A 5.5 mm cable runs into a robot's wrist through a hollow aluminium axle and twists as the wrist tilts ±120°; this piece keeps it from chafing on the metal. The axle's bore is 18 mm wide and 17 mm long, measured from its outer face, which has two M3 threads on a 26 mm circle and other screw heads beginning 18 mm from the centre. Plugs up to 11.5 mm across must pass through, there is 17 mm of room above the outer face and a 33 mm wide chamber beyond the inner end, whose floor lies 37 mm from the outer face, and 200 are needed a year for dry, clean surroundings.

The cable rubs here at every tilt, so the liner should be slippery and softer than the axle's metal. Acetal does that and turns cleanly from rod; a mould wouldn't pay at 200 a year.

The bore is 15 mm, which passes the 11.5 mm plug with room for its wires. With 17.95 mm outside, the wall is about 1.5 mm and the sleeve slides into the axle by hand.

It is 20 mm long under the collar, so it stands 3 mm past the axle's inner end and covers that edge. The last part narrows to 17.6 mm, which helps it in. At the outer end the bore flares to 18 mm over 3 mm, where the cable bends away.

The collar is 33 mm across and 2.5 mm thick. It stays 1.5 mm inside the neighbouring screw heads and takes two M3 screws, so the twisting cable can't turn or draw out the sleeve.

The model, in OpenSCAD:

```openscad
// J5 cable sleeve.

$fn = 96;
eps = 0.01;

SCREW_CLEARANCE = 3.4;  // M3
SLEEVE_D = 18;
SLEEVE_WALL = 17;
SLEEVE_LENGTH = 20;
SLEEVE_BORE = 15;
COLLAR_D = 33;
COLLAR_T = 2.5;
COLLAR_SCREWS_D = 26;
edge = 0.4;

// A turned section as (radius, z), with a chamfer on each square outer corner.
module sleeve_section() {
    bore = SLEEVE_BORE / 2;
    tip = (SLEEVE_D - 0.4) / 2;
    seat = (SLEEVE_D - 0.05) / 2;
    collar = COLLAR_D / 2;

    polygon([
        [bore, -SLEEVE_LENGTH + edge],
        [bore + edge, -SLEEVE_LENGTH],
        [tip - edge, -SLEEVE_LENGTH],
        [tip, -SLEEVE_LENGTH + edge],
        [tip, -SLEEVE_WALL - 1],
        [seat, -SLEEVE_WALL],
        [seat, 0],
        [collar - edge, 0],
        [collar, edge],
        [collar, COLLAR_T - edge],
        [collar - edge, COLLAR_T],
        [SLEEVE_D / 2, COLLAR_T],
        [bore, COLLAR_T - 3]
    ]);
}

// Clearance holes
module collar_screws() {
    for (angle = [90, 270])
        rotate([0, 0, angle])
            translate([COLLAR_SCREWS_D / 2, 0, -eps])
                cylinder(d = SCREW_CLEARANCE, h = COLLAR_T + 2 * eps);
}

difference() {
    rotate_extrude() sleeve_section();
    collar_screws();
}
```
